Three NH2 fuse links hang inside a switch's hinged cover and plug into the base as it closes. This part holds them. Heights run from midway between the base's two rows of forks, depths from the mounting plate.

- Links: at 0 and ±65 mm, 60 mm wide, fronts 100 mm out. Lug heads are 18 to 25 mm wide, 102 to 112 mm out, at 30 to 33 mm up and 32 to 35 mm down.
- Clips: one holds each lug, 27.8 mm wide and 13 mm high, from 23 mm up and from 39.2 mm down. Each has a slot 6.6 mm wide, from 4.2 mm above its lower edge to its top. Its flanges end in tabs, 2.8 × 0.8 mm, that point back through the deck 20.5 mm either side of its middle, 11 mm above its lower edge.
- Removal: links slide 10.5 mm up.
- Catches: one locks each link. Its foot, 18.8 mm wide, lies 65 to 79 mm down, 110.3 to 114.5 mm out. Its screw boss, 7.5 mm across, stands 73.5 mm down and reaches back to 101 mm out.
- Leads: one runs to each clip, through deck slots 9 mm high and 4.5 mm wide at −38, 27 and 38 mm, 24.5 mm up and 37.5 mm down.
- Lock: its slider's leaf spring, 27 mm long and 4 mm wide, lies on the deck with its middle at +38 mm, 81.5 mm up, and reaches 118.5 mm out.
- Closing force: 88 N on each blade, 59 mm up or down.
- Frame: screw bosses at ±94.5 mm, 41 mm down and 62 mm up, end 106.5 mm out.
- Base: phase lips 31.5 to 32.7 mm either side reach 98 mm out. Flank slots, 9 × 4 mm, lie 24 mm up, 82 mm out, behind faces at ±100.3 mm.
- Air path between phases: 8 mm.
- The empty cover must stay shut.
- 20,000 yearly.

The clips hold the links, but thin strip should not push them home. I therefore let the carrier press on the lug heads directly. A nose 5.8 mm wide and 4.2 mm thick stands in front of each head, narrow enough for the clip's slot to pass over it at assembly. The lower blade takes its 88 N further out than its lug, so this lug presses with 88 × 90.5 / 65 = 123 N, 7.3 mm from the nose's root: 123 × 7.3 / 17 = 53 MPa, which glass-filled nylon bears.

The part is one moulding in flame-retardant PA6-GF30. Its deck is only 2 mm thick, stiffened by ribs behind. Those over the links end 1 mm in front of them and steady them.

Bodies 60 mm wide leave 5 mm between links. A lip 1.5 mm thick at its root runs back beside the base's lip, 0.6 mm away, to 86.1 mm out. They overlap by 98 − 86.1 = 11.9 mm, so the air path exceeds 8 mm.

A tongue on each side clicks 0.6 mm into the flank's slot and holds the empty cover. It is 2.3 mm thick and bends over 21.5 mm, which strains it by about 0.5 %.

The model, in CadQuery:

```python
"""Carrier, lying on its back: x runs across, y up and z out from the mounting plate."""

import math

import cadquery as cq

WALL, THIN, DRAFT, PLAY = 2.5, 2, 0.5, 0.3
PITCH = 65
POLES, PHASE = (-PITCH, 0, PITCH), PITCH / 2
CLEAR = 3.9
BOSS = 7.5
LINK_END = 37.5
LINK_Z = (39, 100)
LINK_DROP = 1
LUG_Y = (31, 34)
LUG_NECK = 6
LUG_SEAT = -LUG_Y[1] - LINK_DROP
RIM = 88
LEDGE = 85.5
BAY_X = 100.3
PIVOT = (-108, 73)
CARRIER_LAP = (PHASE + 0.6, PHASE + 2.1)
LAP_END = 45
LAP_TOP = 98
HOOD_Y = (42, 124.5)
RAIL_X = 82.5
BAR_Y = (74, 92.5)
BAR_Z = 124
NECK_R = 60
FRAME_SCREWS = [(x, y) for x in (-94.5, 94.5) for y in (-41, 62)]
SLIDER_Z = (118.5, BAR_Z - WALL)
LEAF_W = 4
LEAF_AT = (38, 81.5)
DECK, DECK_HALF, DECK_Y, FLANGE_Z = (112.5, 114.5), 89.5, (-86.5, 85.5), (103.5, 106.5)
SIGHT_Y, BAND_Y, TABS_X, TAB_Y, RIB_Z = (-21, 17), (-52, 49.6), (12, 46, 70), 57, LINK_Z[1] + 1
CLIP_T, CLIP_R, CLIP_HALF, CLIP_LENGTH, CLIP_SLOT, CLIP_FLANGE, LINK_SLIDE = 0.8, 1.6, 13.1, 13, 4.2, 3, 10.5
CLIPS_Y = (23, LUG_SEAT - CLIP_SLOT)
BRIDGE_T = 4.2
SPADE_W, SPADE_X, SPADE_Y, SPADE_SLOT = 2.8, CLIP_HALF + 1.5 * CLIP_T + 2 * CLIP_R + CLIP_FLANGE, 11, 1.2  # tab 2.8 x 0.8, IEC 61210
FEELER_X = (3.5, 6)
CATCH_ROOT = -65
CATCH_FOOT = -79
CATCH_Z = 110.3
PRONG_X = (6.4, 9.4)
CATCH_SCREW, CATCH_BOSS, DETENT = -73.5, 101, (24, 82)
POCKET_END = -14
LEAD_X = (-38, 27, 38)
LEAD_Y = (24.5, -37.5)
LEAD_SLOT = (9, 4.5)


def about(half, middle=0):
    return middle - half, middle + half


def block(xs, ys, zs, draft=DRAFT):
    """A block from one level to another; it narrows on the way by the draft."""
    width, depth, height = (abs(b - a) for a, b in (xs, ys, zs))
    inset = height * math.tan(math.radians(draft))
    way = 1 if zs[1] > zs[0] else -1
    # The wedge narrows along its local y, which points out or back here, along z
    plane = cq.Plane(origin=(sum(xs) / 2, sum(ys) / 2, zs[0]), xDir=(1, 0, 0), normal=(0, -way, 0))
    return cq.Workplane(plane).wedge(
        width, height, depth, inset, inset, width - inset, depth - inset, centered=(True, False, True)
    )


def rounds(point, d, zs):
    """A round boss from one level to another; it narrows on the way by the draft."""
    height = abs(zs[1] - zs[0])
    end = d / 2 - height * math.tan(math.radians(DRAFT))
    cone = cq.Solid.makeCone(d / 2, end, height, cq.Vector(*point, zs[0]), cq.Vector(0, 0, zs[1] - zs[0]))
    return cq.Workplane(obj=cone)


def holes(points, d, zs):
    return cq.Workplane(origin=(0, 0, zs[0])).pushPoints(points).circle(d / 2).extrude(zs[1] - zs[0])


def phase_lap(xs, end, zs):
    # The phase walls of base and carrier pass each other with bevelled lips: 14 round them from one link's end plate to the next
    return block(xs, about(end), zs).faces("<Z").edges("|Y").chamfer(PLAY)


def detent_tongue():
    # Its nose clicks into a slot of the base's flank and holds the empty cover shut
    x, (y, z) = BAY_X - PLAY, DETENT
    profile = (
        cq.Workplane("XZ", origin=(0, y, 0))
        .polyline([(x - 0.3, FLANGE_Z[0]), (x - 2.6, FLANGE_Z[0]), (x - 1.8, z - 3), (x - 0.5, z - 3), (x + 0.9, z - 0.3), (x + 0.9, z + 1), (x, z + 2.1)])
        .close()
        .extrude(5, both=True)
    )
    return block(about(4, x), about(4, y), (FLANGE_Z[0], z - 3)).intersect(profile)


def lead_slots(zs):
    return (
        cq.Workplane(origin=(0, 0, zs[0]))
        .pushPoints([(x, y) for x in LEAD_X for y in LEAD_Y])
        .slot2D(*LEAD_SLOT, 90)
        .extrude(zs[1] - zs[0])
    )


back, seat, tongue = DECK[0], CLIP_HALF + CLIP_T + 0.2, detent_tongue()
lap = phase_lap(CARRIER_LAP, HOOD_Y[0] - 1, (back, LEDGE + 0.6))
carrier = (
    block(about(DECK_HALF), DECK_Y, (FLANGE_Z[0], DECK[1]))
    .union(block((RAIL_X, BAY_X - 0.6), (PIVOT[0] + NECK_R + 1, 70), FLANGE_Z))
    .cut(block(about(DECK_HALF - THIN), (DECK_Y[0] + THIN, DECK_Y[1] - THIN), (FLANGE_Z[0], back)))
)

# Ribs: four across and the rims bear the links, two carry the phase walls on
for y in (SIGHT_Y[1] + 1.1, SIGHT_Y[0] - 1.1):
    carrier = carrier.union(block(about(DECK_HALF - 1), about(1, y), (back, RIB_Z)))
stop = LINK_END - LINK_DROP + LINK_SLIDE
for y, ys in ((stop + 1.2, (stop + 0.7, BAR_Y[0] - 8)), (CATCH_ROOT - 2, (CATCH_ROOT - 2.5, -HOOD_Y[0] - 0.5))):
    carrier = carrier.union(block(about(DECK_HALF - 1), about(1.2, y), (back, RIM + 1)))
    carrier = carrier.union(block((DECK_HALF - WALL, DECK_HALF - 0.2), ys, (back, RIM + 1)))
carrier = (
    carrier.union(block(about(1, PHASE), (DECK_Y[0] + 1, CATCH_ROOT - 2), (back, RIB_Z)))
    .union(block(about(1, PHASE), (CATCH_ROOT - 2, DECK_Y[1] - 1), (back, RIM + 4)))
    .cut(block(about(THIN, PHASE), about(LAP_END + THIN), (RIM, LAP_TOP + THIN)))
    .union(block(CARRIER_LAP, (BAND_Y[0] + 0.1, stop + 1), (back, RIM + 1)))
    .union(lap)
)

# sight openings
tabs = (
    cq.Workplane(origin=(0, 0, back))
    .pushPoints([(x, (TAB_Y + BAR_Y[0]) / 2) for x in TABS_X])
    .rect(15, BAR_Y[0] - TAB_Y)
    .extrude(THIN)
)
for xs in (about(PHASE - 2.5), (PHASE + 9.5, RAIL_X + 3)):
    carrier = carrier.cut(block(xs, SIGHT_Y, DECK, draft=0))
for xs in (about(PHASE - 1.7), (PHASE + 1.7, RAIL_X + 3)):
    carrier = carrier.cut(block(xs, (BAND_Y[1], BAR_Y[0]), DECK, draft=0).cut(tabs))
    carrier = carrier.cut(block(xs, (CATCH_ROOT, BAND_Y[0]), DECK, draft=0))

for x in POLES[1:]:
    carrier = carrier.union(block(about(seat + THIN, x), (SIGHT_Y[0] - 1, POCKET_END + THIN), DECK))
    carrier = carrier.union(block(about(seat + 1, x), (POCKET_END, POCKET_END + THIN), (back, RIB_Z)))
    for side in about(seat + 0.5, x):  # walls that guide the lugs' heads and carry the clips
        carrier = carrier.union(block(about(1.5, side), (BAND_Y[0] + 0.1, POCKET_END + THIN), (back, RIB_Z)))
        carrier = carrier.union(block(about(1.5, side), (SIGHT_Y[1] + 1, stop + 1), (back, RIB_Z)))
    carrier = carrier.cut(block(about(CLIP_HALF - 0.1, x), (BAND_Y[0] - 1, LUG_SEAT), DECK[::-1]))
    carrier = carrier.cut(block(about(FEELER_X[1] + 1, x), (SIGHT_Y[1] + 2.15, LUG_Y[0]), DECK[::-1]))
    for y in CLIPS_Y:  # seat of a clip; the nose of a bridge pushes the link home by its lug, and passes the clip's slot
        end = y + CLIP_LENGTH + 0.2
        carrier = carrier.cut(block(about(seat + 1.3, x), (y - 0.2, end), (DECK[1], DECK[1] - 1)))
        carrier = carrier.cut(block(about(seat + 0.1, x), (y - 0.2, end), (DECK[1], RIB_Z)))
        tab = about(SPADE_W / 2 + PLAY, y + SPADE_Y)
        for s in (1, -1):  # close slots hold both tabs, so that the link's pull cannot fold the clip
            carrier = carrier.cut(block(about(1.5, x + s * (SPADE_X - 0.5)), tab, (DECK[1], DECK[1] - 1.2)))
            carrier = carrier.cut(block(about(SPADE_SLOT / 2, x + s * SPADE_X), tab, DECK[::-1]))
        carrier = carrier.union(block(about(seat, x), (end + 0.1, end + 4.5), (DECK[1], back + BRIDGE_T)))
        carrier = carrier.union(
            block(about(LUG_NECK / 2 - 0.1, x), (y + CLIP_SLOT + PLAY, end + 13), (back, back + BRIDGE_T))
        )
    for side in about(CLIP_HALF - 2.2, x):
        carrier = carrier.cut(block(about(2, side), (SIGHT_Y[0], POCKET_END - 0.1), DECK[::-1]))
    carrier = (
        carrier.cut(block(about(CLIP_HALF + 0.1, x), about(1.5, SIGHT_Y[0] - 1.1), (RIB_Z, back)))
        # seat of the catch
        .union(block(about(PRONG_X[1] + PLAY + THIN, x), (CATCH_FOOT - PLAY - THIN, CATCH_ROOT), (back, CATCH_Z - THIN)))
        .cut(block(about(PRONG_X[1] + PLAY, x), (CATCH_FOOT - PLAY, CATCH_ROOT + 1), (DECK[1], CATCH_Z)))
    )
carrier = carrier.union(tongue).cut(holes(FRAME_SCREWS, CLEAR, FLANGE_Z))

# The half at +x is mirrored to the other side
carrier = carrier.intersect(cq.Workplane().box(200, 400, 400, centered=(False, True, True)))
carrier = carrier.mirror("YZ", union=True)

# Screw bosses of the catches
for x in POLES:
    carrier = (
        carrier.union(rounds((x, CATCH_SCREW), BOSS + 4.4, (CATCH_Z - THIN, CATCH_BOSS - WALL)))
        .cut(rounds((x, CATCH_SCREW), BOSS + 0.4, (CATCH_Z, CATCH_BOSS)))
        .cut(holes([(x, CATCH_SCREW)], CLEAR, (CATCH_BOSS - WALL, CATCH_BOSS)))
    )

carrier = (
    carrier.cut(lead_slots(DECK))
    # pocket of the slider's spring
    .union(block(about(15.5, LEAF_AT[0]), about(3.8, LEAF_AT[1]), (DECK[1], SLIDER_Z[0] - 0.2)))
    .cut(block(about(13.9, LEAF_AT[0]), about(LEAF_W / 2 + 0.25, LEAF_AT[1]), (SLIDER_Z[0], DECK[1])))
)

result = carrier
```
